Two upright cheeks carry the tilt pin of a crane-hung glass lifter. Yours is the left one.

Measure from the tilt pin's axis, y up the frame and z away from the glass. It stands on a steel base whose face is at z = -42 and which offers 224 mm of length, centred. It holds:

- the tilt pin, turned to 24.9 mm, at (0, 0), 12.7 kN at twice the rated load;
- a 20 mm latch bar at (80, 29.6), pulled in +z with 12 kN;
- a 13.9 mm lever shaft that turns at (-102, -31);
- a 15 mm thick cross bridge with its underside at z = 10. Its 22 mm wide tenon, from y = -92 to -70, must pass stop blows into your part. One countersunk M6 screw holds it at (-102, 17.5).

The heads of pin and bar bear on the outer face. Outdoors; 200 a year.

All the loads lie in the plate's own plane, so a flat laser-cut plate is enough. In 8 mm S355 the tilt pin bears with 12.7 kN / (25 × 8) = 64 MPa, and the steel welds straight to the base.

The upper end rises to a boss of 22 mm radius round the latch bar. That leaves 11.9 mm of metal outside the hole. The bar tries to tear out there, at 12 kN / (2 × 11.9 × 8) = 63 MPa in shear. Elsewhere the edge stays lower, 30 mm above the pin's axis.

The bridge's tenon drops into an open notch 22.4 mm wide. Its floor and one side take the blows, so the M6 screw only holds the bridge down. The screw is countersunk from the outer face. The lever shaft gets a 14.3 mm hole to turn in. Two 36 mm windows beside the tilt pin take out 0.13 kg and leave 18 mm of metal next to its hole.

The model, in FreeCAD:

```python
"""Left cheek.

X is the brief's y. Y is its z plus 120, so the tilt pin's axis lies at (0, 120). Z runs inward from the outer face.
"""

import math
import FreeCAD as App
import Part
from FreeCAD import Vector


def sin(degrees):
    return math.sin(math.radians(degrees))


def cos(degrees):
    return math.cos(math.radians(degrees))


TUBE = 60
HUB_L = 40
HUB_Z = 23
FLANGE_T = 3
BASE_Z = HUB_Z + HUB_L + FLANGE_T
BASE_T = 12
BASE_TOP = BASE_Z + BASE_T
CHEEK_T = 8
CHEEK_Y0 = -112
CHEEK_Y1 = 102
CHEEK_TOP = 150
CHEEK_WINDOWS, CHEEK_WINDOW_D = [(-48, 112), (48, 112)], 36
TILT_Z = 120  # from the free lips of the suction pads to the tilt pin's axis
TILT_PIN_D = 25
SLEEVE_D = 40
FOOT_ANGLE = 49
LATCH_ALONG = 122
LATCH_Y, LATCH_Z = LATCH_ALONG * cos(FOOT_ANGLE), TILT_Z + LATCH_ALONG * sin(FOOT_ANGLE)
CATCH_D = 20
CATCH_HOLE = 20.2
CATCH_BOSS = 22
CATCH_GAP = 1  # between the latch bar and the 60 mm tube of the arm that the lifter hangs on
CATCH_DROP = ((TUBE + CATCH_D) / 2 + CATCH_GAP) / cos(FOOT_ANGLE)
BRIDGE_Y = -70
BRIDGE_Z = 130
BRIDGE_T = 15
BRIDGE_SCREW_Y = -102
TENON_W, TENON_PLAY = 22, 0.2
INDEX_SHAFT_Y = -102
INDEX_SHAFT_Z = 89
INDEX_SHAFT_HOLE = 14.3
CLEARANCE = {3: 3.4, 4: 4.5, 5: 5.5, 6: 6.6, 8: 9}  # ISO 273 medium


def corners_at(solid, points):
    return [e for e in solid.Edges
            if any(math.dist((e.CenterOfMass.x, e.CenterOfMass.y), p) < 0.01 for p in points)]


CATCH_Z = LATCH_Z - CATCH_DROP
BRIDGE_SCREWS = [(BRIDGE_SCREW_Y, BRIDGE_Z + BRIDGE_T / 2)]
COUNTERSINK_D = 13.5  # ISO 10642 M6

boss = CATCH_Z + CATCH_BOSS
outline = [(CHEEK_Y0, BASE_TOP), (CHEEK_Y1, BASE_TOP), (CHEEK_Y1, boss), (LATCH_Y - CATCH_BOSS, boss),
           (SLEEVE_D, CHEEK_TOP), (CHEEK_Y0, CHEEK_TOP)]
wire = Part.makePolygon([Vector(y, z, 0) for y, z in outline + outline[:1]])
plate = Part.Face(wire).extrude(Vector(0, 0, CHEEK_T))
plate = plate.makeFillet(CATCH_BOSS, corners_at(plate, outline[2:5]))
plate = plate.makeFillet(5, corners_at(plate, [(CHEEK_Y0, CHEEK_TOP)]))

slot_w = TENON_W + 2 * TENON_PLAY
cuts = [Part.makeBox(slot_w, CHEEK_TOP, CHEEK_T, Vector(BRIDGE_Y - TENON_W / 2 - slot_w / 2, BRIDGE_Z, 0))]
for places, d in (([(0, TILT_Z)], TILT_PIN_D), ([(LATCH_Y, CATCH_Z)], CATCH_HOLE), (CHEEK_WINDOWS, CHEEK_WINDOW_D),
                  ([(INDEX_SHAFT_Y, INDEX_SHAFT_Z)], INDEX_SHAFT_HOLE), (BRIDGE_SCREWS, CLEARANCE[6])):
    for y, z in places:
        cuts.append(Part.makeCylinder(d / 2, CHEEK_T, Vector(y, z, 0)))
for y, z in BRIDGE_SCREWS:
    cuts.append(Part.makeCone(COUNTERSINK_D / 2, CLEARANCE[6] / 2, (COUNTERSINK_D - CLEARANCE[6]) / 2,
                              Vector(y, z, 0)))
for tool in cuts:
    plate = plate.cut(tool)

result = plate.removeSplitter()
Part.show(result)
```
